We need the pressure-sealing half of a two-piece piston for a 20 mm cylinder at up to 7 bar, 4,000 a year. Its datum is the plane where it lands on a cushion ring of 14.9 mm outside and 11 mm inside; a 9.96 mm rod runs through it, with a 0.8 mm wire clip of 10.6 mm outside diameter centred 0.6 mm behind the datum, and the flat 14.9 mm end of the other half stands 8.15 mm behind it. That end must be able to close up by 0.11 mm when the last clip is fitted. The piece carries a 20 x 15 x 2 mm piston seal, which must stay at least 3.4 mm behind the datum to clear the air inlet, and an O-ring 10 x 1.5 that seals the rod and pushes the halves apart; thrust is 165 N either way.

Free-cutting brass turns cleanly in two clampings and is kind to the bore if it ever touches. The piece is 8 mm long, which leaves 0.15 mm to the other half, a little more than the last clip needs.

The O-ring lies in a 2 mm, 45° chamfer at the inner end of the bore. The rod, the cone and the other half's flat end form a three-cornered gland, so one ring seals the rod and springs both halves onto their clips.

At the landing end the clip sits in a 12 mm recess whose floor is a 30° cone. Under thrust the cone presses the wire into its groove with 165 × tan 30° = 95 N, so it cannot climb out.

The seal groove spans 3.5 to 5.9 mm, just clear of the air inlet. In front of it the diameter drops to 16 mm for 2 mm, which leaves the incoming air a way round the landed piston.

The part in FreeCAD (millimetres):

```python
"""Piston. Its outer face lies at z = 0."""

from math import radians, tan
import FreeCAD as App
import Part
from FreeCAD import Vector

EDGE = 0.3                      # broken edges and small lead-ins
SHAFT = 10
PISTON_D, PISTON_NECK, PISTON_NECK_L = 19.8, 16, 2
PISTON_L = 8
SEAL_ROOT, SEAL_GROOVE, SEAL_AT = 15, 2.4, 4.7              # piston seal 20 x 15 x 2
INNER_GLAND = 2
CLIP_RECESS, CLIP_RECESS_L, CLIP_CONE = 12, 1, 30           # the floor is a cone: the thrust presses the wire into its groove
CLIP_RIM_L = CLIP_RECESS_L - (CLIP_RECESS - SHAFT) / 2 * tan(radians(CLIP_CONE))


def ring_of(outline):
    """Revolves a closed (radius, z) outline about Z."""
    points = [Vector(r, 0, z) for r, z in outline]
    face = Part.Face(Part.makePolygon(points + points[:1]))
    return face.revolve(Vector(0, 0, 0), Vector(0, 0, 1), 360)


def bored(*steps):
    """The room of a stepped bore below z = 0: each step is (diameter, depth, lead-in)."""
    outline, top = [(0, 0)], 0
    for d, depth, lead in steps:
        outline += [(d / 2 + lead, -top), (d / 2, -top - lead)] if lead else [(d / 2, -top)]
        outline.append((d / 2, -depth))
        top = depth
    return ring_of([*dict.fromkeys(outline), (0, -top)])


def clip_recess():
    """The room round a piston clip, below z = 0."""
    r = CLIP_RECESS / 2
    return ring_of([(0, 0), (r + EDGE, 0), (r, -EDGE), (r, -CLIP_RIM_L), (SHAFT / 2, -CLIP_RECESS_L), (0, -CLIP_RECESS_L)])


r = PISTON_D / 2
piston = ring_of([
    (0, 0),
    (PISTON_NECK / 2, 0),
    (PISTON_NECK / 2, PISTON_NECK_L),
    (r - EDGE, PISTON_NECK_L),
    (r, PISTON_NECK_L + EDGE),
    (r, SEAL_AT - SEAL_GROOVE / 2),
    (SEAL_ROOT / 2, SEAL_AT - SEAL_GROOVE / 2),
    (SEAL_ROOT / 2, SEAL_AT + SEAL_GROOVE / 2),
    (r, SEAL_AT + SEAL_GROOVE / 2),
    (r, PISTON_L - EDGE),
    (r - EDGE, PISTON_L),
    (0, PISTON_L),
])
piston = piston.cut(bored((SHAFT, PISTON_L, INNER_GLAND)).translated(Vector(0, 0, PISTON_L)))
piston = piston.cut(clip_recess().rotated(Vector(0, 0, 0), Vector(1, 0, 0), 180))

result = piston
Part.show(result)
```
